- Lower case half of a desk keyboard, 330 mm long, lifted by its ends; 30,000 a year.
- Datum: desk z = 0, mid-length x = 0, y rearwards. Deck plane: 4.75° up to the rear, z = 26 at y = 0.
- Upper shell: inner faces at z = 1.7 are y = 74.2 (leaning 13.25° forwards) and −74.1 (3.75° rearwards). Bosses Ø4.8, pilot Ø1.7, at x = ±64, ±159 end at y = 65.0, z = 15.5 and y = −69.3, z = 6.
- Key plate: tabs 22 wide on 20 x 4 gaskets at x = ±45, ±140, y = 64.4 and −70.4 along the deck; gasket undersides 10.2 below it.
- USB shell: x = 4.75, underside z = 15 at the rear wall, on a 28 mm tongue.
- Leg pairs: pivots x = ±130, y = 54, z = 5.7; pins Ø4 reaching ±23.45; 40 wide, 7 thick, 27.5 long, folded forwards. They swing 120°; heel cams of radius 4.4 and 4.55 must click at both ends. 50 N per foot.
- Four rubber pads, 30 x 9 x 2.

The base has to locate everything else, so it is one ABS moulding with a 2.5 mm floor. Pockets in the front and rear walls, with floors parallel to the deck, seat the gaskets and give the tabs 0.5 mm of play. The rear wall dips to a saddle about 0.7 mm under the USB shell.

Towers meet the shell's bosses. A 2.2 x 8 screw through a 2 mm seat leaves 6 mm of thread in the boss.

Each leg pocket's roof is slit into three leaf springs, 20 mm long, 11.9 wide and 2.8 thick. The larger cam lifts them 4.55 − 3.5 = 1.05 mm, which takes about 20 N at 1.1% strain. A flat at the pocket's rear stops the legs at 120°, and a sloping scoop in front admits a finger.

The ends have recesses 1.2 mm deep to lift by. Slides form them, and about 1.5 mm of wall remains.

CAD program (CadQuery, mm):

```python
"""Base."""

from math import copysign, cos, radians, sin, tan
import cadquery as cq

LENGTH = 330
SLOPE = 4.75  # of the deck, the bezel's top face
DECK_Z = 26  # its height in the middle
DECK_REAR, DECK_FRONT = 70.2, -76
UNDERSIDE = 1.2
SKIRT_LEAN = 8.5
BEZEL_WALL = 2.8
BEZEL_R = 7.5
SEAM, BASE_EDGE_R = 0.2, 0.6
DRAFT, FINE_DRAFT = 1, 0.5
RECESS_REAR, RECESS_FRONT, RECESS_TOP = 54.2, -61, -16.5  # on the deck's axes
RECESS_R, RECESS_DEPTH, RECESS_BEVEL, RECESS_FLANK = 4, 1.2, 2.8, 0.8
FLOOR, END_WALL, WALL, RIB = 2.5, 2.8, 2, 1.2
FLOOR_Z = UNDERSIDE + FLOOR
FLOOR_RIB_X, FLOOR_RIB_FRONT, FLOOR_RIB_H = (-64, 0, 64), -25, 3.6
PAD_SIZE, PAD_T, PAD_R = (30, 9), 2, 2
PAD_SPOTS = [(x, y) for x in (-140, 140) for y in (67.5, -66)]  # far enough forward to carry the front on the long legs
LAMINATE, PLATE_T = 1.6, 1.5  # the plate is a board's core without copper, as MX-type clips need
PLATE_TOP = -6.5
BOARD_TOP = PLATE_TOP - 5  # MX-type plate mount
GASKET_SIZE, GASKET_T, GASKET_SQUEEZE = (20, 4), 3, 0.8
GASKET_X, GASKET_Y = (-140, -45, 45, 140), (64.4, -70.4)
GASKET_RIBS, GASKET_RIB_PITCH, TAB_W, TAB_PLAY = 4, 5.5, 22, 0.5
LOWER_SEAT = PLATE_TOP - PLATE_T - GASKET_T + GASKET_SQUEEZE
PORT_X, PORT_MOUTH_Y, PORT_SHELL_H, PORT_TONGUE = 4.75, 69.5, 3.2, 28  # USB-C receptacle
PORT_SAG = 1.2
SCREW_CLEAR = 2.6
SCREW_ROOM = 5
BOSS_D = 4.8
TOWER_D = 8.2
TOWER_SEAT = 2
SCREW_X, TOWER_TOPS, BOSS_PLAY = (-159, -64, 64, 159), (15.5, 6), 0.3
LEG_X, LEG_Y, LEG_T, LEG_PIN = (-130, 130), 54, 7, 4
LEG_Z = FLOOR_Z + LEG_PIN / 2
LEG_SWING = 120
LEG_PLAY = 0.25
STOP_LAND = 2
PIN_PLAY = 0.1
LONG_LEG_W = 40
SPRING_L, SPRING_T, SPRING_SLOT, NOSE_R, NOSE_H = 20, 2.8, 1.2, 0.9, 1.2
POCKET_L, SCOOP_Y, SCOOP_SLOPE = 46, 28, 22
POCKET_W = LONG_LEG_W + 2 * LEG_PLAY
PIN_SLOT_L = POCKET_W + 2 * WALL + 0.4
SPRING_PITCH = (POCKET_W - SPRING_SLOT) / 3
POCKET_TOP = LEG_Z + LEG_T / 2 + LEG_PLAY
POCKET_REAR = LEG_Y + LEG_T / 2 / sin(radians(LEG_SWING)) + (LEG_Z - UNDERSIDE - STOP_LAND) * tan(radians(LEG_SWING - 90))
DECK = cq.Location((0, 0, DECK_Z), (1, 0, 0), SLOPE)
DECK_SIDE = cq.Plane(origin=(0, 0, DECK_Z), xDir=(0, cos(radians(SLOPE)), sin(radians(SLOPE))), normal=(1, 0, 0))


def on_deck(y, height):
    """The place of a point given on the deck's axes."""
    return (DECK * cq.Location((0, y, height))).toTuple()[0]


WALL_Y = [on_deck(y, LOWER_SEAT)[1] for y in GASKET_Y]
SEAT_RIB_X = [x + (i - (GASKET_RIBS - 1) / 2) * GASKET_RIB_PITCH for x in GASKET_X for i in range(GASKET_RIBS)]
PORT_Z = on_deck(PORT_MOUTH_Y, BOARD_TOP - LAMINATE - PORT_SHELL_H / 2)[2]


def above(location, height):
    """The room over a sloping plane, raised by a height."""
    return (
        cq.Workplane(cq.Plane(location))
        .workplane(offset=height)
        .box(2 * LENGTH, 2 * LENGTH, 2 * DECK_Z, centered=(True, True, False))
    )


def copies(tool, spots):
    return cq.Workplane("XY").pushPoints(spots).eachpoint(lambda loc: tool.val().moved(loc))


def cone(bottom_radius, top_radius, height):
    return cq.Workplane(obj=cq.Solid.makeCone(bottom_radius, top_radius, height))


def flared(width, depth, height, draft):
    """A block that widens upwards."""
    growth = 2 * height * tan(radians(draft))
    return (
        cq.Workplane("XY")
        .rect(width, depth)
        .workplane(offset=height)
        .rect(width + growth, depth + growth)
        .loft()
    )


def rounded_rectangle(width, depth, radius):
    return cq.Sketch().rect(width, depth).vertices().fillet(radius)


def leaning_outline(rear, front, top, radius):
    """A side outline on the deck's axes: top parallel to the deck, flanks leaning like the skirts."""
    depth = 2 * DECK_Z
    spread = depth * tan(radians(SKIRT_LEAN))
    corners = [(front - spread, top - depth), (rear + spread, top - depth), (rear, top), (front, top)]
    return cq.Sketch().polygon(corners + corners[:1]).vertices(">Y").fillet(radius)


def wedge(inset):
    """The case's body, with top, front and rear set in."""
    step = inset * tan(radians(45 - SKIRT_LEAN / 2))
    ends = cq.Workplane("XY", origin=(0, 0, UNDERSIDE)).rect(LENGTH, LENGTH).extrude(2 * DECK_Z, taper=FINE_DRAFT)
    return (
        cq.Workplane(DECK_SIDE)
        .placeSketch(leaning_outline(DECK_REAR - step, DECK_FRONT + step, -inset, BEZEL_R - inset))
        .extrude(LENGTH, both=True)
        .intersect(ends)
    )


def leg_pocket(share):
    """The room for a pair of legs about X = 0, with a finger scoop in front, grown by a share of its walls."""
    wall, roof = share * WALL, share * SPRING_T
    return (
        cq.Workplane("XY", origin=(0, POCKET_REAR - POCKET_L / 2, UNDERSIDE))
        .placeSketch(rounded_rectangle(POCKET_W + 2 * wall + 0.4, POCKET_L + 2 * wall, 1 + wall))
        .extrude(POCKET_TOP + roof - UNDERSIDE, taper=DRAFT)
        .cut(above(cq.Location((0, SCOOP_Y, POCKET_TOP), (1, 0, 0), SCOOP_SLOPE), roof))
    )


def spring_slots():
    """Slots that part a pocket's roof into three leaf springs, and room for the legs' cams before and behind their noses."""
    slot_l = SPRING_L + 2 * SPRING_SLOT
    slots = (
        cq.Workplane("XY", origin=(0, LEG_Y - SPRING_L + slot_l / 2, POCKET_TOP - 1))
        .rarray(SPRING_PITCH, 1, 4, 1)
        .slot2D(slot_l, SPRING_SLOT, 90)
        .extrude(SPRING_T + 2)
    )
    behind = (
        cq.Workplane("XY", origin=(0, LEG_Y + NOSE_R + SPRING_SLOT, POCKET_TOP - 1))
        .rect(POCKET_W, 2 * SPRING_SLOT)
        .extrude(SPRING_T + 2)
    )
    before = (
        cq.Workplane("YZ", origin=(0, LEG_Y, POCKET_TOP))
        .polyline([(-4 * NOSE_H, 0), (NOSE_R, 0), (NOSE_R, NOSE_H), (-2 * NOSE_H, NOSE_H)])
        .close()
        .extrude(POCKET_W / 2, both=True)
    )
    return slots.union(behind).union(before)


def spring_noses():
    """The round noses at the springs' ends, which the legs' cams click past."""
    nose = (
        cq.Workplane("YZ", origin=(0, LEG_Y, LEG_Z + LEG_T / 2 + SPRING_T / 2))
        .slot2D(SPRING_T, 2 * NOSE_R, 90)
        .extrude((SPRING_PITCH - SPRING_SLOT) / 2, both=True)
    )
    return copies(nose, [(i * SPRING_PITCH, 0) for i in (-1, 0, 1)])


def pin_slot():
    """The arch in which a long leg's pins turn, open to the underside."""
    arch = (
        cq.Workplane("YZ", origin=(0, LEG_Y, LEG_Z + PIN_PLAY))
        .circle(LEG_PIN / 2 + PIN_PLAY)
        .extrude(PIN_SLOT_L / 2, both=True)
    )
    mouth = (
        cq.Workplane("YZ", origin=(0, LEG_Y, LEG_Z + PIN_PLAY - LEG_T / 2))
        .placeSketch(cq.Sketch().trapezoid(LEG_PIN + 2 * PIN_PLAY + 0.25, LEG_T, 90 - DRAFT))
        .extrude(PIN_SLOT_L / 2, both=True)
    )
    return arch.union(mouth)


# Front and rear walls, with pockets that seat the gaskets and guide the plate's tabs, and a saddle under the port
base = (
    cq.Workplane("XY", origin=(0, 0, FLOOR_Z))
    .pushPoints([(0, y) for y in WALL_Y])
    .rect(LENGTH, WALL + 0.3)
    .extrude(DECK_Z, taper=FINE_DRAFT)
)
seat_ribs = (
    cq.Workplane("XY", origin=(0, 0, FLOOR_Z))
    .pushPoints([(x, y + copysign(RIB, y)) for x in SEAT_RIB_X for y in WALL_Y])
    .rect(RIB + 0.3, GASKET_SIZE[1] + 2 * RIB)
    .extrude(DECK_Z, taper=FINE_DRAFT)
)
base = base.union(seat_ribs).cut(above(DECK, PLATE_TOP - 0.5))
for y in GASKET_Y:
    _, tab_y, tab_z = on_deck(y, PLATE_TOP - PLATE_T)
    tab_pocket = (
        flared(TAB_W + 2 * TAB_PLAY, GASKET_SIZE[1] + 2 * TAB_PLAY, 2 * GASKET_T, DRAFT)
        .translate((0, tab_y, tab_z - GASKET_T))
        .intersect(above(DECK, LOWER_SEAT))
    )
    base = base.cut(copies(tab_pocket, [(x, 0) for x in GASKET_X]))
saddle_w = PORT_TONGUE + 4 - 2 * DECK_Z * tan(radians(DRAFT))  # at its bottom
saddle = (
    cq.Workplane("XZ", origin=(PORT_X, WALL_Y[0], PORT_Z - PORT_SHELL_H / 2 - PORT_SAG + DECK_Z / 2))
    .placeSketch(cq.Sketch().trapezoid(saddle_w, DECK_Z, 90 + DRAFT))
    .extrude(WALL, both=True)
)
base = base.cut(saddle)

# Screw towers under notches that pilot the bezel's bosses, floor ribs and leg pockets
for y, top in zip(WALL_Y, TOWER_TOPS):
    notch_r = BOSS_D / 2 + BOSS_PLAY
    notch = cone(notch_r, notch_r + DECK_Z * tan(radians(DRAFT)), DECK_Z)
    tower = cone(TOWER_D / 2 + (top - UNDERSIDE) * tan(radians(DRAFT)), TOWER_D / 2, top - UNDERSIDE)
    base = base.cut(copies(notch, [(x, y, top) for x in SCREW_X]))
    base = base.union(copies(tower, [(x, y, UNDERSIDE) for x in SCREW_X]))
floor_ribs = (
    cq.Workplane("XY", origin=(0, 0, FLOOR_Z))
    .pushPoints([(x, (WALL_Y[0] + FLOOR_RIB_FRONT) / 2) for x in FLOOR_RIB_X])
    .rect(RIB + 0.2, WALL_Y[0] - FLOOR_RIB_FRONT)
    .extrude(FLOOR_RIB_H, taper=DRAFT)
)
base = base.union(floor_ribs)
for x in LEG_X:
    base = base.union(leg_pocket(1).translate((x, 0, 0)))

# Floor and end walls
tray = (
    cq.Workplane("XY", origin=(0, 0, UNDERSIDE))
    .box(LENGTH, LENGTH, 2 * DECK_Z, centered=(True, True, False))
    .cut(flared(LENGTH - 2 * END_WALL, 2 * LENGTH, 2 * DECK_Z, FINE_DRAFT).translate((0, 0, FLOOR_Z)))
)
base = base.union(tray).intersect(wedge(BEZEL_WALL + SEAM))

# Finger recesses
recess_rim = leaning_outline(RECESS_REAR, RECESS_FRONT, RECESS_TOP, RECESS_R)
recess_bed = leaning_outline(RECESS_REAR - RECESS_FLANK, RECESS_FRONT + RECESS_FLANK, RECESS_TOP - RECESS_BEVEL, RECESS_R)
recess = (
    cq.Workplane(DECK_SIDE)
    .workplane(offset=LENGTH / 2)
    .placeSketch(recess_rim, recess_bed.moved(cq.Location((0, 0, -RECESS_DEPTH))))
    .loft(ruled=True)
)
base = base.cut(recess).cut(recess.mirror("YZ"))
base = base.faces("<Z").edges().filter(lambda e: e.Length() < LENGTH / 2).fillet(BASE_EDGE_R)

# Hollows in the underside
leg_stop = (  # the flat on which the open legs stop
    cq.Workplane("XY")
    .box(POCKET_W, 2 * LEG_T, LEG_T)
    .translate((0, -LEG_T, 0))
    .rotate((0, 0, 0), (1, 0, 0), LEG_SWING)
    .translate((0, LEG_Y, LEG_Z))
)
for x in LEG_X:
    for hollow in (leg_pocket(0), pin_slot(), spring_slots(), leg_stop):
        base = base.cut(hollow.translate((x, 0, 0)))
pads = (
    cq.Workplane("XY", origin=(0, 0, UNDERSIDE))
    .pushPoints(PAD_SPOTS)
    .placeSketch(rounded_rectangle(PAD_SIZE[0] + 0.4, PAD_SIZE[1] + 0.4, PAD_R))
    .extrude(PAD_T - UNDERSIDE, taper=DRAFT)
)
base = base.cut(pads)
for y, top in zip(WALL_Y, TOWER_TOPS):
    depth = top - TOWER_SEAT - UNDERSIDE
    spots = [(x, y, UNDERSIDE) for x in SCREW_X]
    screw_room = cone(SCREW_ROOM / 2 + depth * tan(radians(DRAFT)), SCREW_ROOM / 2, depth)
    screw_hole = cq.Workplane("XY").circle(SCREW_CLEAR / 2).extrude(top - UNDERSIDE)
    base = base.cut(copies(screw_room, spots)).cut(copies(screw_hole, spots))

for x in LEG_X:
    base = base.union(spring_noses().translate((x, 0, 0)))

result = base
```
